Two fingers turn this part to reset the peak hand of a dial gauge. It sits outside the window. Heights run from the flange of the bush it turns over.

- The flange is 10.6 mm in diameter. A boss, 5.2 mm in diameter and 0.8 mm high, stands on it.
- A braking spring, 5.1 mm outside, stands on the boss. Its upper end must be held at 3.5 mm, where it pushes with 1.1 N.
- The hollow stem is 4.0 mm in diameter and ends at 4.8 mm. It carries the part and turns with it.
- A plug, 2.52 mm in diameter and 1.5 mm long, closes the stem from above and must seat a second spring at 4.8 mm.
- The part may not rub on the flange, nor rise above 9 mm.
- 3,000 a year, handled with dusty fingers.

The knob has to hide a spring, grip a stem and take a plug, all on one axis. I turn it from straight-knurled brass rod and nickel it.

The grip is 9.7 mm in diameter and 2.4 mm high, with 48 fine vees. It stands on a 6.7 mm neck, which lifts it off the window for the fingertips. The neck starts 0.1 mm above the flange, and the top comes to 6.3 mm.

From below, a 5.4 mm pocket, 3.4 mm deep, covers boss and spring and sets the spring's length. A 3.98 mm seat, 1.3 mm long, then presses onto the stem and ends in a shoulder at 4.8 mm. From there a 2.5 mm hole runs up through the top. The plug fills it exactly, so its lower end lies level with the stem.

The part in FreeCAD (millimetres):

```python
"""Knob, grip upward. z = 0 is the neck's lower end, 0.1 mm above the bush's flange."""

from math import cos, pi, radians, sin

import FreeCAD as App
import Part
from FreeCAD import Vector

FINE_PRESS = 0.02
EDGE = 0.2
KNURL_SHARE = 0.3
OVER = 0.1  # a turned outline runs out beyond the crests of knurled stock
DIAL_T = 0.6
DIAL_Z = 19
WINDOW_H = 5
GROMMET_T = 0.6
BOSS_H = 0.8
KNOB_D, KNOB_H, KNOB_NECK_D, KNOB_NECK_H, KNOB_TEETH, KNOB_PIN = 9.7, 2.4, 6.7, 3.8, 48, 2.5
KNOB_GAP, KNOB_POCKET, KNOB_PIN_L = 0.1, 5.4, 1.5
SHANK_D = 4
KNOB_SPRING = dict(wire=0.4, outer=5.1, active_coils=3, free_length=4.2, fitted_length=2.7)
WINDOW_Z = DIAL_Z + DIAL_T
WINDOW_TOP = WINDOW_Z + WINDOW_H
BOSS_TOP = WINDOW_TOP + GROMMET_T + BOSS_H
KNOB_Z = WINDOW_TOP + GROMMET_T + KNOB_GAP
POCKET_H = BOSS_TOP + KNOB_SPRING["fitted_length"] - KNOB_Z


def polar(r, angle):
    return r * cos(radians(angle)), r * sin(radians(angle))


def turned(*corners):
    """A body of revolution about z, from the (diameter, z) corners of its section."""
    points = [Vector(d / 2, 0, z) for d, z in corners]
    section = Part.Face(Part.makePolygon(points + points[:1]))
    return section.revolve(Vector(0, 0, 0), Vector(0, 0, 1), 360)


def knurl_corners(d, teeth):
    """The outline of a straight knurl: square vees between flat lands."""
    step = 360 / teeth
    root = d / 2 - KNURL_SHARE * pi * d / teeth
    return [polar(r, (k + side * KNURL_SHARE) * step) for k in range(teeth) for r, side in ((d / 2, -1), (root, 0), (d / 2, 1))]


def knurl(d, teeth, height):
    """A length of straight-knurled stock."""
    points = [Vector(x, y, 0) for x, y in knurl_corners(d, teeth)]
    outline = Part.Face(Part.makePolygon(points + points[:1]))
    return outline.extrude(Vector(0, 0, height))


top, rim, seat = KNOB_NECK_H + KNOB_H, KNOB_D + OVER, SHANK_D - FINE_PRESS
knob = turned((KNOB_POCKET, 0), (KNOB_NECK_D, 0), (KNOB_NECK_D, KNOB_NECK_H), (rim, KNOB_NECK_H), (rim, top - EDGE - OVER), (rim - 2 * (EDGE + OVER), top),
              (KNOB_PIN, top), (KNOB_PIN, top - KNOB_PIN_L), (seat, top - KNOB_PIN_L), (seat, POCKET_H), (KNOB_POCKET, POCKET_H))
knob = knob.common(knurl(KNOB_D, KNOB_TEETH, top))

result = knob
Part.show(result)
```
